This bracket lies between a drone's front right motor and the arm below, and carries two supports of the propeller guard. Datum: motor axis and the arm's top face; x right, y forward, angles anticlockwise from x.

- Arm: leaves the axis at 197°.
- Motor: four M3 screws on a 16 mm circle, at 62, 152, 242 and 332°. Its 9 mm bearing opening on the axis stays clear.
- Two 2 mm pins stand 4 mm out of the arm, 8.5 mm out at 107° and 7 mm out at 287°.
- Guard supports: 5 mm pillars with M3 threads, standing at (82, 0) and (0, 82). A 5 mm landing leg hangs under the second.
- Loads: 41 N upward through the leg; 115 N level toward the motor at either support, 21.5 mm above the datum.
- Every gram counts. Outdoor splashes, -29 to +49 °C.
- 300 a year.

Two supports at right angles, both 82 mm from the motor, make an L with a 22 mm pad at its corner. I mill it from 4 mm 7075-T6 plate and anodise it black.

Each leg narrows from about 7.4 mm at the pad to 5.5 mm, since the landing load bends it most there. To save mass, a channel 3 mm deep runs along the underside, 4 mm wide near the pad and 2.5 mm at its outer end. It leaves a 1 mm skin on top and stops short of the eye, where the screw clamps.

The landing gives 41 x 68 / 10.3 mm³ = 270 MPa. The level knock gives 115 x 19.5 / 8 mm³ = 280 MPa at the narrowest hollow section. Yield is 503 MPa.

The pin holes are 2.05 mm for a slip fit, and their unequal distances stop the strut going on half a turn out. The 8.4 mm eyes leave 2.6 mm round their 3.2 mm holes.

The model, in FreeCAD:

```python
"""Front strut."""

import math
import FreeCAD as App
import Part
from FreeCAD import Vector

FRONT_ARM_ANGLE, REAR_ARM_ANGLE = 17, 60.5  # from the cross axis
CLOSE_M3 = 3.2  # the holes that centre a ring on its motor
DOWEL_SLIP = 2.05
PLATE_T = 4
PAD_D, PAD_BLEND = 22, 6
PAD_HOLE = 9  # under the motor's tube
DOWELS_ACROSS = {1: (-8.5, 7), -1: (-8.5, 8)}  # front and rear; uneven, so that only an arm's own strut fits, one way up
CORNER_R = 2
FLARE_BLEND = 80
POCKET_DEEP = 3
STRUT_W, STRUT_EYE_D = 5.5, 8.4
STRUT_ROOT_W, STRUT_FLARE = 8, 45  # a metal strut widens toward its motor
STRUT_CHANNEL = ((14, 4), (60, 2.5))  # the tip stays solid, where a bump on the ring bends it most
STRUT_TURNS = {(1, 1): 0, (-1, 1): 90, (-1, -1): 180, (1, -1): 270}  # by side and end; each lies with its channels down
EYE_R = 82
MOTOR_PCD = 16
Z = Vector(0, 0, 1)


def arm_angle(side, end):
    """The direction from a motor along its arm toward the body."""
    angle = -FRONT_ARM_ANGLE if end > 0 else REAR_ARM_ANGLE
    return 180 - angle if side > 0 else angle


def motor_holes(arm):
    return [App.Rotation(Z, arm + 45 + 90 * k).multVec(Vector(MOTOR_PCD / 2, 0, 0)) for k in range(4)]


def dowel_holes(arm, end):
    return [App.Rotation(Z, arm).multVec(Vector(0, across, 0)) for across in DOWELS_ACROSS[end]]


def prism(curves, height):
    """From curves in order around the outline."""
    wire = Part.Wire([c.toShape() for c in curves])
    return Part.Face(wire).extrude(Z * height)


def flared_bar(root_w, flare, w, length):
    """Along +x, narrowing from root_w to w at flare; the kinks there are blended."""
    turn = math.atan((root_w - w) / 2 / flare)
    x = flare + FLARE_BLEND * math.tan(turn / 2)
    y = w / 2 + FLARE_BLEND
    sides = []
    for s in (-1, 1):
        blend = [Vector(x - FLARE_BLEND * math.sin(a), s * (y - FLARE_BLEND * math.cos(a)), 0)
                 for a in (turn, turn / 2, 0)]
        sides.append([Part.LineSegment(Vector(0, s * root_w / 2, 0), blend[0]),
                      Part.Arc(*blend),
                      Part.LineSegment(blend[2], Vector(length, s * w / 2, 0))])
    root = Part.LineSegment(Vector(0, root_w / 2, 0), Vector(0, -root_w / 2, 0))
    tip = Part.LineSegment(Vector(length, -w / 2, 0), Vector(length, w / 2, 0))
    return prism([root] + sides[0] + [tip] + sides[1][::-1], PLATE_T)


def corners_of(shape, centre, radius):
    """The upright edges at a radius from a centre."""
    return [e for e in shape.Edges
            if abs(e.BoundBox.ZLength - PLATE_T) < 1e-3
            and abs(math.hypot(e.CenterOfMass.x - centre.x, e.CenterOfMass.y - centre.y) - radius) < 1e-3]


def channel(start, end):
    """Along +x, from (x, width) at the centres of its round ends."""
    (x0, w0), (x1, w1) = start, end
    taper = math.asin((w0 - w1) / 2 / (x1 - x0))
    across, along = math.cos(taper) / 2, math.sin(taper) / 2
    a, b = (Vector(x0 + w0 * along, s * w0 * across, 0) for s in (1, -1))
    c, d = (Vector(x1 + w1 * along, s * w1 * across, 0) for s in (-1, 1))
    return prism([Part.Arc(a, Vector(x0 - w0 / 2, 0, 0), b),
                  Part.LineSegment(b, c),
                  Part.Arc(c, Vector(x1 + w1 / 2, 0, 0), d),
                  Part.LineSegment(d, a)], POCKET_DEEP)


def strut_outline():
    centre = Vector(EYE_R, 0, 0)
    # the eye's seam lies inside the leg
    eye = Part.makeCylinder(STRUT_EYE_D / 2, PLATE_T, centre).rotated(centre, Z, 180)
    leg = flared_bar(STRUT_ROOT_W, STRUT_FLARE, STRUT_W, EYE_R).fuse(eye).removeSplitter()
    leg = leg.makeFillet(CORNER_R, corners_of(leg, centre, STRUT_EYE_D / 2))
    pad = Part.makeCylinder(PAD_D / 2, PLATE_T)
    plan = pad.multiFuse([leg, leg.rotated(Vector(), Z, 90)]).removeSplitter()
    return plan.makeFillet(PAD_BLEND, corners_of(plan, Vector(), PAD_D / 2))


def strut_holes(side, end):
    """The two legs point to +x and +y; the motor's holes and the dowels' are clocked to its arm."""
    arm = arm_angle(side, end) - STRUT_TURNS[side, end]
    return {DOWEL_SLIP: dowel_holes(arm, end),
            CLOSE_M3: motor_holes(arm) + [Vector(EYE_R, 0, 0), Vector(0, EYE_R, 0)],
            PAD_HOLE: [Vector()]}


def strut_channels():
    return [channel(*STRUT_CHANNEL).rotated(Vector(), Z, leg) for leg in (0, 90)]


side = 1
end = 1

holes = [Part.makeCylinder(d / 2, PLATE_T + 2, p - Z)
         for d, centres in strut_holes(side, end).items() for p in centres]

result = strut_outline().cut(holes + strut_channels())
Part.show(result)
```
